- Carries two inspection cameras and two lamps up and down a mast, looking out to the right.
- Datum: rail centreline, the outer face of its two blocks, and mid-height between them.
- Blocks: 50 mm above and below; each has M3 threads, 20 across x 15 along.
- Cameras: 40 mm square, lens 32 mm across and 38 long, two M3 threads on a diagonal at ±16 mm. Axes lie 51 mm behind the blocks' face.
- Lamps: 12 x 124 mm bars, 35 deep, M3 threads 100 mm apart.
- The mast cover's inner side is 64.5 mm to the right, its back 97 mm behind the datum. Lenses and lamps should end close to that side.
- Belt: back 58.9 mm to the left, middle 24 mm behind; clamp screws M3 on 21 x 28 mm.
- Cable arm: screws 28.5 mm to the left, ±12 mm in height.
- Load: 1 kg beside cameras and lamps; 600 N of belt pull in a jam, when the carriage sticks on the mast and the belt alone holds back the lift's peak thrust.
- 120 a year.

Three faces are needed: one on the blocks, one for the cameras at a right angle to it, and one for the belt. A single 3 mm steel sheet with two bends gives all three, with no joint to work loose.

The camera wing is 140 mm high and reaches 87 mm back. The cameras bolt to its inner face, 25 mm right of the rail, and look out through 33 mm holes. Their 38 mm lenses then end 1.5 mm short of the cover. The cameras stand 92 mm apart in height, and the lamps lie upright on either side of the lenses, on the wing's outer face.

The belt's tab is only 42 mm high, enough for the clamp. A jam's 600 N, 21 mm out from the plate, bends it in its own plane: 12,600 / 882 = 14 MPa. The short strip that joins it to the plate is twisted, to about 110 MPa, which is still below the 136 MPa at which S235 steel yields in shear.

Clamp and cable arm screw into M3 threads in the sheet, which steel of this thickness holds with six turns. Black powder coating keeps reflections down.

The part in build123d (millimetres):

```python
"""Carriage."""

import math
from functools import cache
from build123d import *

SHEET = 3  # bent brackets; also their inside radius
SLOT_Y = 122
HEAD_CAMERA_Z = 1262  # in the head's right side
RAIL_X = 70
BAR_W, BAR_H, BAR_Z = 34, 159, 282
CHAIN_T = 18
MINI_CHAIN_R = 55
CHAIN_ARM_FOOT = 24
MAST_Y = 50
MAST_W = 205
RIB_X = 38
RIB_Y = 58
MINI_TOP = 13
MINI_BLOCK_Z = (325, 425)
IDLER_TEETH = 20
BELT_PITCH = 5
BELT_Y = 95
CLAMP_T = 7
CLAMP_HOLES = (21, 28)
CLAMP_Z = 375
ANCHOR_Z = 1143
BELT_BACK = round(IDLER_TEETH * BELT_PITCH / math.tau + 1.17, 1)  # from the idler's axis
CARRIAGE_Z, CARRIAGE_H, CARRIAGE_X, CARRIAGE_END = 375, 140, -66, 158
CAMERA_Y = SLOT_Y
CAMERA_PITCH = 46
CAMERA_HOLES = 32
CAMERA_LENS = (32, 38)
LAMP_OFF = 26
LAMP_HOLES = 100
CAMERA_PATTERN = [(s * CAMERA_HOLES / 2, s * CAMERA_HOLES / 2) for s in (-1, 1)]
CLEAR = {3: 3.4, 4: 4.5, 5: 5.5, 6: 6.6, 8: 9}
UP = (0, 0, 1)
DOWN = (0, 0, -1)
BEHIND = (0, 1, 0)
LEFT = (1, 0, 0)
RIGHT = (-1, 0, 0)
UNDER = (Align.CENTER, Align.CENTER, Align.MAX)
BOTH = (-1, 1)
CUT = Mode.SUBTRACT


def facing(way, points):
    """Places whose z points that way; on an upright face their y points up."""
    across = LEFT if way in (UP, DOWN) else Vector(UP).cross(Vector(way))
    return [Plane(p, x_dir=across, z_dir=way).location for p in points]


def grid(a, b, about=(0, 0)):
    return [(about[0] + i * a / 2, about[1] + j * b / 2) for i in BOTH for j in BOTH]


def upright(way, y, points):
    return facing(way, [(x, y, z) for x, z in points])


def abeam(way, x, points):
    return facing(way, [(x, y, z) for y, z in points])


def on(places, points, z=0):
    """A pattern, repeated on each of the places."""
    return [place * Pos(u, v, z) for place in places for u, v in points]


def local(origin, places):
    return [origin.inverse() * place for place in places]


CARRIAGE_AT = Pos(-RIB_X, RIB_Y + MINI_TOP, CARRIAGE_Z)
CHAIN_AT = Pos(RAIL_X + BAR_W / 2, MAST_Y, BAR_Z + BAR_H / 2)
CHAIN_ARM_AT = Pos(MAST_W / 2 - CHAIN_T - 2 * MINI_CHAIN_R, CARRIAGE_AT.position.Y + SHEET, CARRIAGE_Z)
MINI_BLOCKS = upright(BEHIND, RIB_Y, [(-RIB_X, z) for z in MINI_BLOCK_Z])
CLAMPS = abeam(LEFT, RIB_X - BELT_BACK, [(BELT_Y, CLAMP_Z)]) + abeam(RIGHT, RIB_X + BELT_BACK, [(BELT_Y, ANCHOR_Z)])
CAMERAS = abeam(RIGHT, CARRIAGE_X + SHEET, [(CAMERA_Y, z) for z in (CARRIAGE_Z - CAMERA_PITCH, CARRIAGE_Z + CAMERA_PITCH, HEAD_CAMERA_Z)])
LAMPS = abeam(RIGHT, CARRIAGE_X, [(SLOT_Y + s * LAMP_OFF, CARRIAGE_Z) for s in BOTH])
CARRIAGE_SCREWS = on(MINI_BLOCKS, grid(20, 15), MINI_TOP + SHEET)
CLAMP_SCREWS = on(CLAMPS, grid(*CLAMP_HOLES), CLAMP_T)
CAMERA_SCREWS = on(CAMERAS, CAMERA_PATTERN, SHEET)
LAMP_SCREWS = on([lamp * Rot(0, 180, 0) for lamp in LAMPS], [(0, s * LAMP_HOLES / 2) for s in BOTH], SHEET)
CHAIN_SCREWS = [CHAIN_AT * Pos(SHEET, -15, s * 15) * Rot(0, 90, 0) for s in BOTH]
CHAIN_SCREWS += [CHAIN_ARM_AT * Pos(CHAIN_ARM_FOOT - 8, SHEET, s * 12) * Rot(-90, 0, 0) for s in BOTH]


def sunk(places, depth):
    return [place * Pos(0, 0, -depth) for place in places]


def bore(d, depth):
    Cylinder(d / 2, depth, align=UNDER, mode=CUT)


def holes(origin, places, d, depth):
    with Locations(*local(origin, places)):
        bore(d, depth)


def bent(plane, points, t=SHEET, r=SHEET):
    """The section of a bent sheet, from the corners of its middle line."""
    with BuildSketch(plane) as section:
        with BuildLine() as middle:
            FilletPolyline(*points, radius=r + t / 2)
        trace(middle.line, line_width=t)
    return section.sketch


@cache
def make_carriage():
    t, y = SHEET / 2, CARRIAGE_AT.position.Y
    face, back = CARRIAGE_X + RIB_X + t, 2 * RIB_X - BELT_BACK - t
    with BuildPart() as carriage:
        extrude(bent(Plane.XY, [(face, CARRIAGE_END - y), (face, t), (back - t - SHEET - 3, t)]), amount=CARRIAGE_H / 2, both=True)
        extrude(bent(Plane.XY, [(back - 20, t), (back, t), (back, BELT_Y + 16 - y)]), amount=21, both=True)
        holes(CARRIAGE_AT, CARRIAGE_SCREWS + LAMP_SCREWS + CAMERA_SCREWS[:4], CLEAR[3], SHEET)
        holes(CARRIAGE_AT, sunk(CAMERAS[:2], -SHEET), CAMERA_LENS[0] + 1, SHEET)
        holes(CARRIAGE_AT, CLAMP_SCREWS[:4], 3, CLAMP_T + SHEET)
        holes(CARRIAGE_AT, CHAIN_SCREWS[2:], 3, 2 * SHEET)
    return carriage.part


result = make_carriage()
```
